A belt idler turns on this pin, which also serves to tension the belt; 1,200 are needed a year. Heights count from the underside of the bed's floor. The wheel's two bearings, bore 5 mm with inner rings 7.6 mm across, fill heights 5 to 23 with their spacer, and the turning wheel's rim ends level with them. Below come a sleeve, bore 5.1, and a foot plate with a 5.5 hole, down to -4.4; then a 1 mm washer and an M5 lock nut 6.2 mm high, which clamps the whole stack. An M3 tension screw pulls at height 27, opposite to the belt, which pulls with 140 N at height 14. The foot holds the pin upright. A cover lies at height 31.

Belt and screw pull 13 mm apart, so the pin bends: 140 x 13 = 1,820 N mm. On the bearings' 5 mm bore that is 148 MPa in the bare shank above the foot, below the roughly 200 MPa at which 303 stainless yields, and the clamped rings and sleeve help. I turn it from 303, which cuts cleanly.

The head is 11 mm across and 7 mm high, centred on the tension screw, and is cross-drilled and tapped M3 right through. It ends at 30.5, just under the cover. Between head and bearings is a collar 7 mm across and 0.5 mm high: it presses only on the inner ring, and keeps the head off the turning wheel.

The lower end reaches -13.5, about 2 mm past the nut, with a 0.6 mm chamfer to start it.

The part in build123d (millimetres):

```python
"""Idler pin. Its M5 nut clamps bearings, sleeve and foot into one slider. The jack screw draws its head, and holds the belt at 70 N a run."""

from build123d import *

WHEEL_Z = 5
WHEEL_H = 18
BEARING_BORE = 5
SLEEVE_D = 7
PIN_END, PIN_HEAD_D, PIN_HEAD_H, JACK_Z = -13.5, 11, 7, 27


def on(side, level, points):
    """Places on the face that looks toward side ("+x" ... "-z") at that level; points give the other two coordinates."""
    k = "xyz".index(side[1])
    normal = [(i == k) * (1 if side[0] == "+" else -1) for i in range(3)]
    return [Plane((*p[:k], level, *p[k:]), (0, 1, 0) if k == 0 else (1, 0, 0), normal).location for p in points]


def rod(d, z0, z1, places=((0, 0),), mode=Mode.ADD):
    with Locations(*places), Locations((0, 0, (z0 + z1) / 2)):
        Cylinder(d / 2, abs(z1 - z0), mode=mode)


def drill(places, d, depth):
    rod(d, -depth, 0, places, Mode.SUBTRACT)


def turned(profile):
    """A solid about z from (radius, z) points."""
    with BuildSketch(Plane.XZ, mode=Mode.PRIVATE) as outline:
        Polygon(*profile, align=None)
    revolve(outline.sketch, Axis.Z)


def pin_profile():
    r, head, top = BEARING_BORE / 2, PIN_HEAD_D / 2, JACK_Z + PIN_HEAD_H / 2
    shoulder = WHEEL_Z + WHEEL_H
    return [(r - 0.6, PIN_END), (r, PIN_END + 0.6), (r, shoulder), (SLEEVE_D / 2, shoulder), (SLEEVE_D / 2, top - PIN_HEAD_H), (head, top - PIN_HEAD_H), (head, top)]


with BuildPart() as pin:
    turned([(0, PIN_END), *pin_profile(), (0, JACK_Z + PIN_HEAD_H / 2)])
    drill(on("+x", PIN_HEAD_D / 2, [(0, JACK_Z)]), 3, PIN_HEAD_D)

result = pin.part
```
